When a launch lock fires, a spring throws its pin and the plate fixed to it 12 mm outward. Design the bracket that guides the pin's tail and stops the plate.

Measure x outward along the pin from the lock's centre, y up from the pin's axis, and z forward from the beam that carries the bracket. The pin's axis is at z = 16.

- The plate's outer face must stop at x = 52.
- The tail is 6.8 mm in diameter and reaches 21 mm beyond that face. It must stay guided in both positions.
- A cable end also sticks out of the plate, at y = −4.5, z = 5: a nut 6.4 mm across its corners, and a stud 4 mm long.
- The spring pushes with 38 N when set and 16 N when fired.
- A cable tray overhead limits the height to y = 7.

Another block guides the pin's front and takes the launch load. The pin is round: once the cable is cut, only its stub, 1.5 mm thick in a 3.4 mm hole through that block, keeps the plate from turning. The lock must work once, after launch vibration, in the cold. Four brackets a year.

The stop sees little energy: a mean 27 N over 12 mm is 0.32 J. Guidance matters more, so the bracket is 24 mm long, from x = 52 to 76. Set, 9 mm of the tail is still in the bore; fired, its end stops 3 mm inside the far face.

The bore is reamed to 7 mm. With 0.2 mm of play the tail runs loose, and does not fight the block that guides the pin's front.

A step in the stop face, 5.5 mm deep over the full height and from the beam to z = 9.5, swallows the cable's nut and stud, so the plate lands flat on the metal round the bore. A round pocket 8 mm wide would not do: it gives the nut 0.8 mm of room to each side, but the cable's stub lets it swing at least 0.95 mm. A nut that catches the rim stops the pin short, and the lock may not open. In the step, the nut clears even if the plate turns 13° either way, which swings it 2.7 mm.

I profile the shape from 7075 plate, 21 mm deep from the beam. The underside slopes up toward the outer end, which takes away metal below the bore. Two M2.5 screws run through the full depth into the beam. Their 2.9 mm holes let the bracket sit 0.2 mm off, twice what the tail has to each side, so they are tightened with the pin in place, and the pin must then slide freely over its whole 12 mm. The top is at y = 6.5, under the tray.

CAD program (build123d, mm):

```python
"""Lock bracket. Guides a pin's tail and stops the plate fixed to it, the yoke; x runs outward along the pin from the lock's centre, y up and z ahead.
The pin's axis is at y = 31, z = -18, and the beam's face at z = -34. With outer set, it becomes the mirror image, for the lock's other pin."""

from types import SimpleNamespace as Sizes
from build123d import *

CLEAR = {1.6: 1.8, 2: 2.4, 2.5: 2.9, 3: 3.4, 4: 4.5, 5: 5.5}  # ISO 273 medium
LARGE = Sizes(od=54, top=30, pad=34, spline=50, spline_t=6, throat=38, pcd=44, m=3, cup=35.6, cup_end=23.5, boss=23, boss_t=2.4, boss_bore=11,
              boss_pcd=17, boss_m=4, pin_pcd=18.5, clamp=(24.5, 2), room=37, bearing=(40, 50, 6), first=13, gap=2, seal=(43, 48), end=31.5)
BRACKET_T = 7
LOCK = Sizes(x=-18, y=-134, z=31, front=-11, bottom=15, top=37.5, ears=48, block=23, pitch=20, slot=9, floor=24.5, pin=6, tail=7, tip=14.6, stroke=12,
             yoke=(48, 52), end=76, face=-13, cable=(-29, 26.5), cutter=8, cutter_z=44, tail_play=0.2,
             screws=((60.5, 22.5), (66, 24.5)), block_screws=[(y, z) for y in (-18.5, 18.5) for z in (20, 33)])
UP = Vector(0, 0, 1)
X = Vector(1, 0, 0)
CUT = Mode.SUBTRACT


def outline(*corners):
    """A polygon through (x, y); a third number rounds that corner."""
    face = Face(Wire.make_polygon([tuple(c)[:2] for c in corners]))
    for x, y, r in (c for c in corners if isinstance(c, tuple) and len(c) > 2):
        face = face.fillet_2d(r, [face.vertices().sort_by_distance((x, y, 0))[0]])
    return face if face.normal_at().Z > 0 else -face


def raise_(sketch, start, end, plane=Plane.XY, mode=Mode.ADD):
    extrude(plane.offset(start) * sketch, amount=end - start, dir=plane.z_dir, mode=mode)


def mouths(points, way):
    """Places at the points, with z out of the face; no way means radially outward."""
    return [Plane(p, z_dir=way or Vector(p.X, p.Y)).location for p in map(Vector, points)]


def drill(points, way, d, depth):
    with Locations(*mouths(points, way)):
        Cylinder(d / 2, depth, align=(Align.CENTER, Align.CENTER, Align.MAX), mode=CUT)


BEAM_X = (-LARGE.pad - BRACKET_T, -LARGE.pad)
outer = False

start = LOCK.yoke[1]
with BuildPart() as p:
    raise_(outline((start, 17.5, 1), (start + 4, 17.5, 2), (LOCK.end, 25.5, 1), (LOCK.end, 36, 1), (64, LOCK.top, 3), (start, LOCK.top, 1)),
           BEAM_X[1], LOCK.face)
    drill([(LOCK.end, LOCK.z, LOCK.x)], X, LOCK.tail, LOCK.end - start)
    # An open step for the cable's nut and stud, which clear it even if the yoke has turned 13 degrees
    raise_(outline((start - 1, LOCK.bottom), (start + 5.5, LOCK.bottom), (start + 5.5, LOCK.top + 1), (start - 1, LOCK.top + 1)),
           BEAM_X[0], BEAM_X[1] + 9.5, mode=CUT)
    drill([(*at, LOCK.face) for at in LOCK.screws], UP, CLEAR[2.5], LOCK.face - BEAM_X[1])
    if outer:
        mirror(about=Plane.YZ, mode=Mode.REPLACE)

result = p.part
```
